This piece carries the turning head of a toy unicorn on its chest, where it is also seen as a collar. Along the neck's axis, from the head's underside, a flat 2 mm deck lies 9 mm below and ends 16.6 mm in front of the axis, with a 10 mm hole on the axis and 2.6 mm holes 14.5 mm to each side; the head's foot is 37 mm across, with a 17 mm hole in its 2 mm floor; and a retaining cap lies 3.3 mm above, with 2.3 mm holes 4.7 mm to each side and a slot of 6.5 by 4.2 mm, long from front to back. Between the head's floor and the cap, a greased O-ring of 17 x 1.5 mm lies round this piece, squeezed to 1.3 mm, and keeps the head where it is put. A lamp's plug of 4.3 by 3.2 mm must pass through, and a child may pull with 67 N at the crown, 81 mm up; 100,000 are needed a year.

Pulled forward at the crown, the head tips the collar over the deck's front edge: 67 N × 90 mm is 6 N m. The foot spreads to 53 by 45 mm and reaches 18.9 mm forward, but its last 2.3 mm there hang over the deck's edge. So the lever is 16.6 mm, which leaves about 180 N on each of the two screws. They come up through the deck into 4.1 mm pillars and hold on 6 mm of thread.

It is moulded in ABS, as a hollow shell with a 2 mm top, open below so that it draws straight. From the foot it narrows to 38 mm, just wider than the head's own foot.

A spigot of 16.6 mm stands in the head's 17 mm hole as the bearing, and its top carries the cap. It is hollow, and a slot matching the cap's lets the plug through. The bosses for the cap's screws run into the spigot's wall, which stiffens them.

CAD program (CadQuery, mm):

```python
"""Collar."""

import math
import cadquery as cq

WALL = 2
DRAFT, CORE_DRAFT = 0.7, 0.6  # degrees, on bosses and ribs, and in holes
PILOT_D = 1.6
PILLAR_D = 4.1
COLLAR_H = 9
COLLAR = [(26.6, 18.9, 26.5), (26, 18.8, 25.6), (23.6, 18.7, 23), (20.6, 18.6, 20.4), (19, 18.5, 19)]  # half width, reach to the front and to the back, from the foot up
COLLAR_SCREW_X = 14.5
SPIGOT_NECK_D = 16.6
CAP_Z = WALL + 1.3
CAP_SCREW_X = 4.7
NECK_SLOT = (6.5, 4.2)  # the lamp's plug passes through collar and cap


def sin(degrees):
    return math.sin(math.radians(degrees))


def cos(degrees):
    return math.cos(math.radians(degrees))


def tan(degrees):
    return math.tan(math.radians(degrees))


def oval(half, below, above, count, full):
    """Points round a section that is widest at v = 0, from its lowest point on."""
    points = []
    for k in range(count):
        u, v = half * sin(360 * k / count), -(below + above) / 2 * cos(360 * k / count)
        f = (abs(u / half) ** full + abs(v / (above if v > 0 else below)) ** full) ** (-1 / full)
        points.append((u * f, v * f))
    return points


def loop(ring):
    return cq.Wire.assembleEdges([cq.Edge.makeSpline(ring, periodic=True, parameters=list(range(len(ring) + 1)))])


def lofted(rings):
    """The smooth solid through the rings."""
    return cq.Workplane(obj=cq.Solid.makeLoft([loop(ring) for ring in rings]))


def post(at, way, d, length, draft):
    """A round post, d across where it starts; a positive draft widens it along its way."""
    return cq.Workplane(obj=cq.Solid.makeCone(d / 2, d / 2 + length * tan(draft), length, cq.Vector(*at), way))


def pilot(at, way, depth, d=PILOT_D):
    """The cored hole for a screw or a pin, d across at its mouth."""
    return post(at, way, d, depth, -CORE_DRAFT)


Z = cq.Vector(0, 0, 1)


def collar_rings():
    rings = []
    for k, (half, front, back) in enumerate(COLLAR):
        up = k / (len(COLLAR) - 1)
        rings.append([cq.Vector(u, v, -COLLAR_H + (COLLAR_H - 0.05) * up) for u, v in oval(half, front, back, 32, 2.3 - 0.3 * up)])
    return rings


def collar_room(depth):
    rings = [[p - cq.Vector(p.x, p.y, 0).normalized() * (depth * 1.25) for p in ring] for ring in collar_rings()]
    foot = [cq.Vector(p.x * 1.01, p.y * 1.01, p.z - 2) for p in rings[0]]
    roof = cq.Workplane("XY", origin=(0, 0, -0.05 - depth)).box(300, 300, 300, centered=(True, True, False))
    return lofted([foot, *rings]).cut(roof)


collar = lofted(collar_rings()).cut(collar_room(WALL))
for side in (1, -1):
    collar = collar.union(post((side * COLLAR_SCREW_X, 0, -COLLAR_H), Z, PILLAR_D, COLLAR_H - 1, DRAFT))
collar = (
    collar
    .union(post((0, 0, CAP_Z), -Z, SPIGOT_NECK_D, CAP_Z + 1, DRAFT))
    .cut(post((0, 0, CAP_Z - 1.6), -Z, SPIGOT_NECK_D - 2 * WALL, CAP_Z + 1.4, DRAFT))
)
for side in (1, -1):
    collar = collar.union(post((side * CAP_SCREW_X, 0, CAP_Z - 6.2), Z, PILLAR_D + 0.3, 5.5, DRAFT))
for side in (1, -1):
    collar = (
        collar
        .cut(pilot((side * COLLAR_SCREW_X, 0, -COLLAR_H), Z, 7))
        .cut(pilot((side * CAP_SCREW_X, 0, CAP_Z), -Z, 5))
    )
collar = collar.cut(cq.Workplane("XY").slot2D(*NECK_SLOT, angle=90).extrude(CAP_Z))

result = collar
```
